There is a service hatch in the back of a painting robot's lower arm. Its lid is only 2 mm aluminium and must lie metal on metal on the arm, so that it stays flat. Bare seats under its screw heads earth it.

The arm has a recess for the seal, 1 mm deep: a rectangle of 35 × 149 mm with 10 mm corner radii. Inside it is the hand opening, 27 × 141 mm with 6 mm radii. That leaves a ledge 4 mm wide. The lid's screws are all outside the recess, 52 mm apart along the long sides.

Inside is clean air at 50 mbar; outside, solvent vapour. The lid's screws are small, so the seal must close with little force. 300 a year.

A thin lid with screws 52 mm apart would bow over a solid rubber seal. I use closed-cell foam, which closes with far less force and lets no air through its cells.

The sheet is 1.5 mm thick in a 1 mm recess. When the lid lands on the metal, the foam is pressed to two thirds of its thickness. The recess sets that squeeze, so tightening the screws harder cannot crush it.

The outside is 34.6 × 148.6 mm, 0.2 mm smaller than the recess on every side, so it drops in without buckling. The window matches the 27 × 141 mm opening, which leaves a band 3.8 mm wide and nothing hanging in the way of a hand. No screw passes through it, so it needs no holes. It is laser cut from flat sheet.

The model, in build123d:

```python
"""Hatch gasket."""

import math
from build123d import *

def corners(u0, u1, v0, v1, inset=0):
    return [(u0 + inset, v0 + inset), (u1 - inset, v0 + inset), (u1 - inset, v1 - inset), (u0 + inset, v1 - inset)]


CENTRE = (0, 0)
FOAM = 1.5
LEAD_IN = 0.5
PITCH = {3: 0.5, 4: 0.7, 5: 0.8, 6: 1, 8: 1.25, 10: 1, 12: 1, 20: 1, 25: 1, 28: 1, 45: 1.5, 58: 1.5}
HATCH = (-28, 26, 140, 308)
HATCH_SEAT = [(*p, 10) for p in corners(*HATCH, 19.5)]
LEDGE = 4
ON = (Align.CENTER, Align.CENTER, Align.MIN)
CUT = Mode.SUBTRACT


def sign(side):
    return -1 if side[0] == "-" else 1


def point(side, at, level):
    return Vector({"X": (level, at[0], at[1]), "Y": (at[0], level, at[1]), "Z": (at[0], at[1], level)}[side[-1]])


def way(side):
    return point(side, CENTRE, sign(side))


def across(side, level):
    return {"X": Plane.YZ.offset(level), "Y": Plane.XZ.offset(-level), "Z": Plane.XY.offset(level)}[side[-1]]


def seat(side, level=0, at=CENTRE, turn=0):
    """A place on that side, with its z pointing out of it."""
    return Plane(point(side, at, level), across(side, 0).x_dir, way(side)).location * Rot(0, 0, turn)


def belt_arcs(circles, inset=0):
    """Centre, radius and the two end angles of each arc of an outline."""
    leave = [math.atan2(b[1] - a[1], b[0] - a[0]) - math.acos((a[2] - b[2]) / math.dist(a[:2], b[:2])) for a, b in zip(circles, circles[1:] + circles[:1])]
    return [(c[:2], c[2] - inset, leave[k - 1], leave[k - 1] + (leave[k] - leave[k - 1]) % math.tau) for k, c in enumerate(circles)]


def belt(circles, inset=0):
    if len(circles) == 1:
        return Face(Wire.make_circle(circles[0][2] - inset, Plane(origin=circles[0][:2], x_dir=(0.6, -0.8, 0))))
    arcs = [[Vector(c) + Vector(math.cos(a), math.sin(a)) * r for a in (a0, (a0 + a1) / 2, a1)] for c, r, a0, a1 in belt_arcs(circles, inset)]
    return Face(Wire([e for arc, then in zip(arcs, arcs[1:] + arcs[:1]) for e in (Edge.make_three_point_arc(*arc), Edge.make_line(arc[2], then[0]))]))


def prism(side, outline, start, end, inset=0, mode=Mode.ADD):
    extrude(across(side, start) * belt(outline, inset), abs(end - start), point(side, CENTRE, end - start).normalized(), mode=mode)


def rods(side, d, start, end, at=(CENTRE,), mode=Mode.ADD):
    with Locations(*[seat(side[-1], min(start, end), p) for p in at]):
        Cylinder(d / 2, abs(end - start), align=ON, mode=mode)


def section(rows):
    """Half the section of a round body, from rows of (diameter, z)."""
    edges = []
    for a, b in zip(rows, rows[1:] + rows[:1]):
        p, q = Vector(a[0] / 2, 0, a[1]), Vector(b[0] / 2, 0, b[1])
        if len(b) > 2:
            edges.append(Edge.make_three_point_arc(p, (p + q).normalized() * b[2], q))
        elif (p - q).length > 1e-6:
            edges.append(Edge.make_line(p, q))
    return Face(Wire(edges))


def spun(rows, mode=Mode.ADD, place=Location()):
    revolve(place * section(rows), Axis.Z.located(place), mode=mode)


def sides(cuts):
    """A key is a side, or (side, x, y, z) for one that is turned by those angles."""
    return [(key, Location(), work) if isinstance(key, str) else (key[0], Rot(*key[1:]), work) for key, work in cuts.items()]


def pilot_drill(cut):
    """Diameter of the drill before a tap or reamer, and how far it goes past them."""
    return (round(cut.d - PITCH[cut.d], 2), 2.5 * PITCH[cut.d]) if cut.kind == "tap" else (round(cut.d - 0.2, 1), 0.6)


def machined(cuts):
    holes = []
    for side, tilt, work in sides(cuts):
        for cut in work:
            depth = abs(cut.top - cut.bottom)
            if cut.kind in ("face", "pocket"):
                extrude(tilt * (across(side, cut.bottom) * belt(cut.at)), depth, Plane(tilt * seat(side)).z_dir, mode=CUT)
                continue
            places = [tilt * seat(side, cut.bottom, p, 7) for p in cut.at]
            if cut.kind == "spigot":
                spun([(cut.d, 0), (cut.rough, 0), (cut.rough, depth), (cut.d - 2 * LEAD_IN, depth), (cut.d, depth - LEAD_IN)], CUT, places[0])
            elif cut.kind == "bore":
                spun([(0, 0), (cut.d, 0), (cut.d, depth - LEAD_IN), (cut.d + 2 * LEAD_IN, depth), (0, depth)], CUT, places[0])
            elif cut.kind == "lead_in":
                spun([(0, -2 * LEAD_IN), (cut.d - 2 * LEAD_IN, -2 * LEAD_IN), (cut.d + 2 * LEAD_IN, 0), (0, 0)], CUT, places[0])
            elif cut.kind in ("recess", "sink"):
                with Locations(*places):
                    Cylinder(cut.d / 2, depth, align=ON, mode=CUT)
            else:
                core, past = (cut.d, 0) if cut.kind == "drill" else pilot_drill(cut)
                hole = Solid.revolve(section([(0, -past), (core, -past), (core, 0), (cut.d, 0), (cut.d, depth), (0, depth)]), 360, Axis.Z)
                holes += [place * hole for place in places]
    if holes:
        add(holes, mode=CUT)


def grown(outline, by):
    return [(u, v, r + by) for u, v, r in outline]


def flat_piece(thickness, outlines, windows=(), holes=(), cuts=None):
    """A piece of sheet on z = 0; holes are (diameter, points)."""
    with BuildPart() as piece:
        for outline in outlines:
            prism("Z", outline, 0, thickness)
        for window in windows:
            prism("Z", window, 0, thickness, mode=CUT)
        for d, at in holes:
            rods("Z", d, 0, thickness, at, CUT)
        machined(cuts or {})
    return piece.part


outline = HATCH_SEAT
ledge = LEDGE

result = flat_piece(FOAM, [grown(outline, -0.2)], [grown(outline, -ledge)])
```
